The socket end of an adapter cord has a finished hard insert, wired to its cord. It still needs an outside that a hand can hold.
- Datum: centre of the socket's mouth, z toward the cord.
- Insert: a tube 43.9 across with a 46.5 bead at z 17.5 to 19.5; two bosses, 13 wide and 52 across in all, to z 25; a round case, 38.4 to 38.6, to z 32.5; two hoods to z 48.2, together 31 × 17; two fins to z 67, 12 high. Bare crimps lie between z 33 and 55.
- Cord: PVC sheath 8 across, starting at z 62.
- A 60 N pull on the cord must not reach the crimps, and the cord must not kink where it leaves.
- Live parts must be covered for good; no repair is intended.
- Room: 60 across, 100 long.
- Indoors, −5 to 45 °C; 100,000 a year.

Soft PVC, shot straight round the insert, covers the crimps and anchors the cord in one step. It fuses to the sheath over 22 mm: 60 N on π × 8 × 22 = 553 mm² is only 0.11 MPa.

PVC doesn't fuse to the hard insert in the same way, so a 51 mm collar wraps the tube between its bosses and covers the bead by about 2.2. Behind it the body shrinks to a flat handle, 35 to 31 wide and thinning from 29.5 to 16, close round hoods and fins. That saves material and gives the hand two wide faces.

A lip, 32.5 × 20 and 8 long, stops the fingers from sliding off. Behind it a guard tapers from 14 to 10.5 over the cord, so bending is spread instead of falling on one edge. The body ends at z 84.

The mould parts between the wide faces, and the flanks have 2° of draft to both sides.

CAD program (CadQuery, mm):

```python
"""Socket body."""

from math import cos, radians, sin, tan
import cadquery as cq

DRAFT, CROWN = 0.6, 2  # draft of the hard mouldings and of the PVC bodies
WALL = 1.3
CORD_D = 8
CORE_D, CORE_R = 2.8, 1.8  # a core, and its distance from the cord's middle
BARREL_D, CRIMP_L = 3.2, 5  # a closed crimp barrel for 1.5 mm2
RIB_T = 1.5
WELL_DEEP = 17.5
WELL_OD, FLOOR_T = 43.5, 2
BOSS_W, BOSS_Y, BOSS_L, BOSS_R, CHANNEL_W, CHANNEL_Y = 13, 26, 25, 1.2, 7, 23.3
GROOVE_Z, RIVET_Y = 19.3, -9
BEAD_D = 46.5
PAD_Z = 21.7
CASE_D, WELD_L = 38.4, 1.2  # the round case behind the floor, and the shear joint of its cap
STRIP_T, BEND_R = 0.6, 1.2
SLEEVE_Z = 44.6
TAIL_X, TAIL_W, TAIL_NECK, CURL = 4.25, 7, 4.1, 305  # a sleeve's tail, and the angle of its crimp barrel
RIVET_D, RIVET_L = 4, 19.5  # the body of the rivet that takes the earth core
SHUTTER_Z = 26.65
FLOAT = 1.15
CARRIER_T = 2.2
CAP_T = 2.5
HOOD_Z = 48.2
HOOD_X, HOOD_W, HOOD_H, HOOD_R, VALLEY_Y = 9.3, 12.2, 16.8, 3, 6.6  # a hood over each sleeve; the earth core lies in the valley between them
CAP_FIN_X, CAP_FIN_W, CAP_FIN_Z = 8.6, 12, 67
COLLAR_D, COLLAR_Z = 51, (10, 22)
SHOULDER = [(48, 25.5), (41, 35)]  # (diameter, z)
HANDLE = [(29, 35, 29.5), (39.5, 34, 25.5), (52, 33, 20.5), (64, 31, 16)]
LIP_Z, LIP_L, LIP_W, LIP_H, LIP_R = 62, 8, 32.5, 20, 1.5
SOCKET_L, NOSE_D = 84, (14, 10.5)  # the bend guard, behind the lip
SHEATH_Z = 62  # where the sheath ends
LAY = [0, 120, 240]
SOCKET_LAY = -50
FLOOR_Z, CARRIER_Z = WELL_DEEP + FLOOR_T, SHUTTER_Z + FLOAT
CAP_Z = CARRIER_Z + CARRIER_T
CASE_Z = CAP_Z + WELD_L
BARREL = (TAIL_X - BEND_R - STRIP_T / 2, TAIL_W / 2, SLEEVE_Z + STRIP_T + TAIL_NECK)  # where a sleeve's barrel begins
BARREL_R = BEND_R + STRIP_T


def level(z):
    return cq.Workplane("XY", origin=(0, 0, z))


def rounded(w, h, radius):
    return cq.Sketch().rect(w, h).vertices().fillet(radius)


def crowned(rows, radius):
    """A smooth grip through rows, with draft to both sides of the parting plane y = 0."""
    sections = []
    for z, w, h in rows:
        corner = w / 2 - h / 2 * tan(radians(CROWN))
        points = [(w / 2, 0), (corner, h / 2), (-corner, h / 2), (-w / 2, 0), (-corner, -h / 2), (corner, -h / 2)]
        section = cq.Sketch().polygon([*points, points[0]]).vertices(">Y or <Y").fillet(radius)
        sections.append(section.moved(cq.Location(cq.Vector(0, 0, z))))
    return cq.Workplane("XY").placeSketch(*sections).loft()


def pad(z, length, w, h, radius):
    """A rounded flange across a grip, with draft to both sides of the parting plane y = 0."""
    return (
        cq.Workplane("XZ", origin=(0, 0, z + length / 2))
        .placeSketch(rounded(w, length, radius + 0.7))
        .extrude(h / 2, taper=CROWN)
        .faces("<Y").edges().fillet(radius)
        .mirror("XZ", union=True)
    )


def core(angle, *ends):
    """A core on its way from the sheath's end to its barrel."""
    start = (CORE_R * cos(radians(angle)), CORE_R * sin(radians(angle)), SHEATH_Z)
    way = cq.Workplane("XY").spline([start, *ends], tangents=[(0, 0, -1), (0, 0, -1)], scale=False)
    return cq.Workplane("XY", origin=start).circle(CORE_D / 2).sweep(way)


def potted():
    """The sheath and its three cores, as a body is moulded round them and anchors them."""
    x, y, z = BARREL[0], BARREL[1], BARREL[2] + CRIMP_L
    return (
        level(SHEATH_Z).circle(CORD_D / 2).extrude(SOCKET_L + 20 - SHEATH_Z)
        .union(core(SOCKET_LAY - LAY[0], (1, -VALLEY_Y - CORE_D / 2 - 0.1, HOOD_Z), (0, RIVET_Y, GROOVE_Z + RIVET_L)))
        .union(core(SOCKET_LAY - LAY[1], (-x, -y, z)))
        .union(core(SOCKET_LAY - LAY[2], (x, y, z)))
    )


def well_shape():
    """The well's outside: tube, bosses, a bead that keys into the collar, and the round case."""
    bosses = rounded(BOSS_W, 2 * BOSS_Y, BOSS_R)
    back = BOSS_L - FLOOR_Z
    return (
        cq.Workplane("XY").circle(WELL_OD / 2).extrude(WELL_DEEP, taper=-DRAFT)
        .union(level(FLOOR_Z).circle(BEAD_D / 2).extrude(-FLOOR_T, taper=DRAFT))
        .union(level(FLOOR_Z).placeSketch(bosses).extrude(-FLOOR_Z, taper=DRAFT))
        .union(level(FLOOR_Z).placeSketch(bosses).extrude(back, taper=DRAFT))
        .cut(level(FLOOR_Z).circle(WELL_OD / 2).extrude(back, taper=-DRAFT))
        .cut(level(FLOOR_Z).rect(CHANNEL_W, 2 * CHANNEL_Y).extrude(back, taper=-DRAFT))
        # a raised pad across the back of the floor
        .union(level(FLOOR_Z).rect(CHANNEL_W + 2 * WALL, 2 * CHANNEL_Y + WALL).extrude(PAD_Z - FLOOR_Z))
        .union(level(CASE_Z).circle(CASE_D / 2).extrude(FLOOR_Z - CASE_Z, taper=-DRAFT))
    )


def rivet_body():
    """The rivet's body, from the well's floor through the cap to the barrel for the earth core."""
    return (
        cq.Workplane("XZ", origin=(0, RIVET_Y, GROOVE_Z))
        .polyline([
            (0, 0),
            (RIVET_D / 2, 0),
            (RIVET_D / 2, CAP_Z + CAP_T - GROOVE_Z),
            (BARREL_D / 2, RIVET_L - CRIMP_L),
            (BARREL_D / 2, RIVET_L),
            (0, RIVET_L),
        ])
        .close()
        .revolve(360, (0, 0), (0, 1))
    )


def sleeve_tail():
    """A tail that leaves the cap and ends in a barrel, filled as crimped."""
    x, y, start = BARREL
    middle, end = radians(CURL / 2), radians(CURL)
    curl = (
        level(start)
        .moveTo(x, y)
        .lineTo(x + BARREL_R, y)
        .threePointArc(
            (x + BARREL_R * cos(middle), y + BARREL_R * sin(middle)),
            (x + BARREL_R * cos(end), y + BARREL_R * sin(end)),
        )
        .close()
        .extrude(CRIMP_L)
    )
    return (
        level(SLEEVE_Z).center(TAIL_X, 0).rect(STRIP_T, TAIL_W).extrude(start + CRIMP_L - SLEEVE_Z)
        .union(curl)
        .union(level(start).center(x, y).circle(BARREL_R - STRIP_T / 2).extrude(CRIMP_L))
    )


def cap_shape():
    """The cap's outside: a flange for the weld, two hoods, and two fins that keep the PVC's wall even."""
    shape = level(CASE_Z).circle(CASE_D / 2).extrude(CAP_T - WELD_L)
    hood = level(HOOD_Z).placeSketch(rounded(HOOD_W, HOOD_H, HOOD_R)).extrude(CASE_Z - HOOD_Z, taper=-DRAFT)
    valley = level(HOOD_Z).rect(2 * HOOD_X, 2 * VALLEY_Y).extrude(CASE_Z - HOOD_Z, taper=-DRAFT)
    fin = level(HOOD_Z).rect(RIB_T, CAP_FIN_W).extrude(CAP_FIN_Z - HOOD_Z, taper=DRAFT)
    for side in (-1, 1):
        shape = shape.union(hood.translate((side * HOOD_X, 0, 0)))
    shape = shape.union(valley)
    for side in (-1, 1):
        shape = shape.union(fin.translate((side * CAP_FIN_X, 0, 0)))
    return shape


def socket_shape():
    """The socket body's outside: collar, flat handle, lip and a tapered bend guard."""
    points = [
        (0, COLLAR_Z[0] - 2),
        *[(COLLAR_D / 2, z) for z in COLLAR_Z],
        *[(d / 2, z) for d, z in SHOULDER],
        (0, SHOULDER[-1][1] + 3),
    ]
    half = cq.Sketch().polygon([*points, points[0]]).vertices("not <X").fillet(0.8)
    nose = cq.Solid.makeCone(
        NOSE_D[0] / 2, NOSE_D[1] / 2, SOCKET_L - LIP_Z - LIP_L + 1, pnt=cq.Vector(0, 0, LIP_Z + LIP_L - 1)
    )
    return (
        cq.Workplane("XZ").placeSketch(half).revolve(360, (0, 0), (0, 1))
        .union(crowned(HANDLE, 4))  # parted at y = 0
        .union(pad(LIP_Z, LIP_L, LIP_W, LIP_H, LIP_R))
        .union(cq.Workplane(obj=nose))
    )


def socket_insert():
    """What the socket body is moulded over, as one filled shape."""
    tail = sleeve_tail()
    return (
        well_shape()
        .union(cap_shape())
        .union(rivet_body())
        .union(tail)
        .union(tail.rotate((0, 0, 0), (0, 0, 1), 180))
        .union(potted())
    )


result = socket_shape().cut(socket_insert())
```
